On top of a lift ram sits a yoke with a chain pulley. Its base joins the yoke to the ram's rod. Sizes are from the rod's axis.

- The rod is 63 mm in diameter, with a flat end and an M16 thread 30 mm deep.
- Two upright steel plates, each 10 mm thick and 64 mm wide, stand on the base, 21 mm to either side of the axis. They are welded on.
- The screw, an M16 x 45 with a 24 mm round head, goes in from above, between the plates.
- The chain presses the yoke down on the rod with 36 kN. Nothing pulls it up but its own inertia when the truck jolts.
- 200 a year.

The load only presses, so the base can be a plain block between plates and rod, held by one screw. I cut it by laser from 20 mm S355, which welds well to the uprights.

The plates' outer faces are 62 mm apart, just within the 63 mm rod. As the rod is round, only about half of each plate's foot stands over it; the 20 mm thickness carries the overhanging ends. Under the plates the pressure is 36,000 / (2 × 64 × 10) = 28 MPa.

The base measures 70 x 78 mm. That leaves a ledge of 8 mm outside each plate for a fillet seam, and 3 mm at their ends. The corners are rounded to 5 mm.

A 17.5 mm hole clears the screw, which enters the rod by 25 of its 30 mm and so clamps before it bottoms.

The model, in CadQuery:

```python
"""Yoke base."""

import cadquery as cq

PAD_T = 20
PULLEY_W = 41
YOKE_T = 10
YOKE_GAP = PULLEY_W + 1
CLEAR = {3: 3.4, 4: 4.5, 5: 5.5, 6: 6.6, 8: 9, 10: 11, 12: 13.5, 16: 17.5}

YOKE_HALF = YOKE_GAP / 2 + YOKE_T

result = (
    cq.Workplane("XY")
    .rect(70, 2 * YOKE_HALF + 16)
    .extrude(PAD_T)
    .edges("|Z")
    .fillet(5)
    .faces(">Z")
    .workplane(origin=(0, 0, PAD_T))
    .hole(CLEAR[16])
)
```
